- Carries seven strings' pull and the player's hand between a lute's bowl and its head.
- Datum: front face at the bowl end; y toward the head, z toward the back.
- The bowl's end face runs from the datum toward the head at 25.6° from square. The bowl there is 31 mm wide and about 27.5 mm deep, with a round back.
- The block in the bowl has a socket 19 mm deep and open at the front. Its floor is 18 mm wide at the mouth and closes 3.85° a side over more than 50 mm. Its flanks close 8° toward the front.
- The head starts at y = 407.7. It has a tongue through the neck's whole depth, 20 mm wide at its root and 54.9 mm long, closing 5° a side, with R5.5 at its tip and in the corners at its root.
- A 4.5 mm facing is glued to the front from the datum to y = 403.6, flush with the neck's sides.
- The soundboard is glued over the bowl's rim and the socket. From the datum toward the bowl's tail, the rim falls 0.58° toward the back from the plane of the neck's front.
- The outer strings lie 10.4 mm off centre at y = 403.6 and 13.1 mm at y = -296. They need 3 mm to the edge.
- Loops of line tied round the neck must tighten toward the bowl.
- Loads: 350 N of string pull; a 50 N knock 600 mm from the bowl.
- 300 a year.

The knock governs: 50 N x 600 mm = 30 N m at the bowl. A wedge that fills the socket has a section modulus of about 790 mm³ at its root and sees 38 MPa, or about 55 MPa if the knock comes from the side. Mahogany bears about 80 MPa, and it routs cleanly.

The wedge is 50 mm long on its floor and stops short of the socket's rounded end, so it seats on its flanks. String pull drives it further in. It is glued, as is the head's tongue.

The neck shrinks by a tenth toward the head, from 31 x 27.5 mm to 27.9 x 24.8 mm. Tied loops therefore tighten toward the bowl, and the outer strings keep about 3.5 mm from centre to edge all along. The back is round, at R13.5 by the bowl.

The V slot for the tongue is 55 mm long, with 0.1 mm to spare at its tip. Joints are routed first, then the back.

CAD program (FreeCAD, mm):

```python
"""Neck; y is counted from the bowl's tail, so the brief's datum lies at y = RIM_END (396.4)."""

from math import asin, atan2, cos, degrees, hypot, radians, sin, tan

import FreeCAD as App
import Part
from FreeCAD import Vector

BOWL_L, PIVOT_Y = 400, 435
SIDE_ANGLE = 25
GLUE = 0.1  # play of a glued fit
ARCH = 3
NUT_Y, STRING_L = 800, 700
NECK_W, NECK_DEPTH, NECK_R = 31, 27.5, 13.5
NUT_SCALE = 0.9
DOVE_W, DOVE_H, DOVE_L, DOVE_ANGLE, DOVE_R = 18, 19, 50, 8, 5  # the neck's wedge, at its floor
VEE_W, VEE_L, VEE_ANGLE, VEE_R = 20, 55, 5, 5.5  # the head's V joint, which has play at its tip only
NUT_T = 4
RIM_END = PIVOT_Y - (PIVOT_Y - BOWL_L) / cos(radians(SIDE_ANGLE))
NECK_END, BRIDGE_Y = NUT_Y + NUT_T + GLUE, NUT_Y - STRING_L
NECK_SET = degrees(atan2(ARCH, RIM_END - BRIDGE_Y))  # the neck leans back, so that its face aims at the foot of the bridge
SHOULDER_ANGLE = SIDE_ANGLE + NECK_SET
DOVE_ROOT = RIM_END + DOVE_H * tan(radians(SHOULDER_ANGLE))
DOVE_TAPER = tan(radians(DOVE_ANGLE)) * tan(radians(SHOULDER_ANGLE))  # a side; the flanks then stand square to the shoulder


def side_prism(points, half_width):
    """A side view, given as (y, z), extruded to both sides of the middle."""
    outline = [Vector(-half_width, y, z) for y, z in points]
    face = Part.Face(Part.makePolygon(outline + outline[:1]))
    return face.extrude(Vector(2 * half_width, 0, 0))


def dovetail():
    """The neck's wedge; it narrows toward tail and face, and so drives tight and down on its floor."""
    tail = DOVE_ROOT - DOVE_L  # it stops short of the socket's round end
    front = DOVE_ROOT + DOVE_R
    wedge = side_prism([
        (tail, (RIM_END - tail) * tan(radians(NECK_SET))),  # the wedge's face is flush with the rim
        (RIM_END, 0),
        (front, 0),
        (front, DOVE_H),
        (tail, DOVE_H),
    ], DOVE_W)
    draft = tan(radians(DOVE_ANGLE)) * hypot(1, DOVE_TAPER)  # across the neck, per mm of height
    back, ahead = -DOVE_L - DOVE_R, 2 * DOVE_R
    corners = [(back, -1), (ahead, -1), (ahead, DOVE_H + 1), (back, DOVE_H + 1)]
    for side in (1, -1):
        flank = [
            Vector(side * (DOVE_W / 2 + y * DOVE_TAPER - (DOVE_H - z) * draft), DOVE_ROOT + y, z)
            for y, z in corners
        ]
        waste = Part.Face(Part.makePolygon(flank + flank[:1])).extrude(Vector(side * NECK_W, 0, 0))
        wedge = wedge.cut(waste)
    return wedge


def vee(length):
    """The V through the whole depth of the neck; it points to -y from a shoulder at the neck's end."""
    root, tip = VEE_W / 2, VEE_W / 2 - length * tan(radians(VEE_ANGLE))
    plan = Part.makePolygon([
        Vector(x, NECK_END + y, 0)
        for x, y in [
            (-NECK_W, 1), (-NECK_W, 0), (-root, 0), (-tip, -length),
            (tip, -length), (root, 0), (NECK_W, 0), (NECK_W, 1), (-NECK_W, 1),
        ]
    ])
    solid = Part.Face(plan).extrude(Vector(0, 0, NECK_DEPTH))
    corners = [
        e for e in solid.Edges
        if e.BoundBox.ZLength > 1 and e.BoundBox.XMin > -root - 1 and e.BoundBox.XMax < root + 1
    ]
    return solid.makeFillet(VEE_R, corners)


def neck_scale(y):
    return 1 + (NUT_SCALE - 1) * (y - RIM_END) / (NECK_END - RIM_END)


def neck_section(y):
    """Round back and leaning flanks, which run on to 1 mm below the face."""
    size = neck_scale(y)
    half, radius, centre = size * NECK_W / 2, size * NECK_R, size * (NECK_DEPTH - NECK_R)
    lean = atan2(half, centre) - asin(radius / hypot(half, centre))
    x, z = radius * cos(lean), centre + radius * sin(lean)
    foot = half + tan(lean)
    right, left = Vector(x, y, z), Vector(-x, y, z)
    right_foot, left_foot = Vector(foot, y, -1), Vector(-foot, y, -1)
    return Part.Wire([
        Part.LineSegment(right_foot, right).toShape(),
        Part.Arc(right, Vector(0, y, centre + radius), left).toShape(),
        Part.LineSegment(left, left_foot).toShape(),
        Part.LineSegment(left_foot, right_foot).toShape(),
    ])


def neck_form():
    """The neck as one taper, before the joints are cut; it starts early, and the shoulder trims it."""
    taper = Part.makeLoft([neck_section(y) for y in (RIM_END - 5, NECK_END)], True, True)
    below = Part.makeBox(2 * NECK_W, NECK_END, 2, Vector(-NECK_W, 10, -2))
    return taper.cut(below)


def shoulder():
    """All that lies on the tail's side of the leaning shoulder."""
    low, high = -1, NECK_DEPTH + 5
    lean = tan(radians(SHOULDER_ANGLE))
    return side_prism([
        (RIM_END + low * lean, low),
        (RIM_END + high * lean, high),
        (RIM_END - DOVE_L, high),
        (RIM_END - DOVE_L, low),
    ], NECK_W)


neck = neck_form().cut(shoulder()).fuse(dovetail()).removeSplitter().cut(vee(VEE_L))

result = neck
Part.show(result)
```
